The rear edge of a vehicle's welded load deck needs its frame member. Datum: middle of the outer face, at deck surface level; x across.

- At each end it meets a 25 mm square corner member that turns off by 45 degrees. The outside corners are 590 mm apart.
- Two joists butt against its inner face at x = ±217.5 and hold it up.
- A 3 mm floor sheet meets the inner face, flush with the top.
- A removable plate is screwed to the outer face with M5 screws at x = ±12.5 and ±87.5, 12.5 mm below the datum. There is no access behind them.
- Load: the full 640 N payload may rest on it anywhere between the joists.
- Outdoors, in rain. 5 a year.

Matching the corner members settles the outside at 25 mm square. I take 6061-T6 tube with a 2 mm wall, which welds well and is stiff for its weight. With 640 N midway between joists 435 mm apart, the bending moment is 640 × 435 / 4 = 69,600 N·mm. The section modulus is about 1,300 mm³, so the stress is about 53 MPa. Beside the welds 6061-T6 softens to a yield strength of about 110 MPa, which still leaves a factor of 2.

Both ends are sawn at 22.5 degrees, half of the 45 degree turn, so that the two cut faces match and the weld runs round equal outlines. The outer face is then 590 mm long.

Four 7 mm holes in the outer face take M5 blind rivet nuts, since nobody can reach inside. They lie at mid-height, where vertical bending hardly stresses the wall. A 3 mm hole in the underside lets water out.

CAD program (OpenSCAD, mm):

```openscad
/*
Rear deck tube. X across, -Y outward, Z up.

The origin is the tube's middle: 12.5 inward of the outer face and 12.5 below the deck surface.
*/

$fn = 96;

tube = 25;
tube_wall = 2;
tube_r = 1;
deck_w = 910;
deck_cut = 160;
mitre = 22.5;
rivet_d = 7;
vent_d = 3;
vent_x = 30;
stop_rail_xs = [-87.5, -12.5, 12.5, 87.5];
eps = 0.01;

mitre_run = tube * tan(mitre);
length = deck_w - 2 * deck_cut - mitre_run;  // on the centre line

module profile() {
    difference() {
        offset(r = tube_r) square(tube - 2 * tube_r, center = true);
        square(tube - 2 * tube_wall, center = true);
    }
}

module mitred_tube() {
    intersection() {
        rotate([90, 0, 90])
            linear_extrude(height = length + 2 * tube, center = true)
                profile();
        linear_extrude(height = 2 * tube, center = true)
            polygon([
                [-length / 2 - mitre_run, -tube],
                [length / 2 + mitre_run, -tube],
                [length / 2 - mitre_run, tube],
                [mitre_run - length / 2, tube]
            ]);
    }
}

// A hole up through one wall, from the outside at z = 0.
module wall_hole(d) {
    translate([0, 0, -eps]) cylinder(d = d, h = tube_wall + 1 + eps);
}

difference() {
    mitred_tube();

    translate([vent_x, 0, -tube / 2]) wall_hole(vent_d);

    for (x = stop_rail_xs)
        translate([x, -tube / 2, 0]) rotate([-90, 0, 0]) wall_hole(rivet_d);
}
```
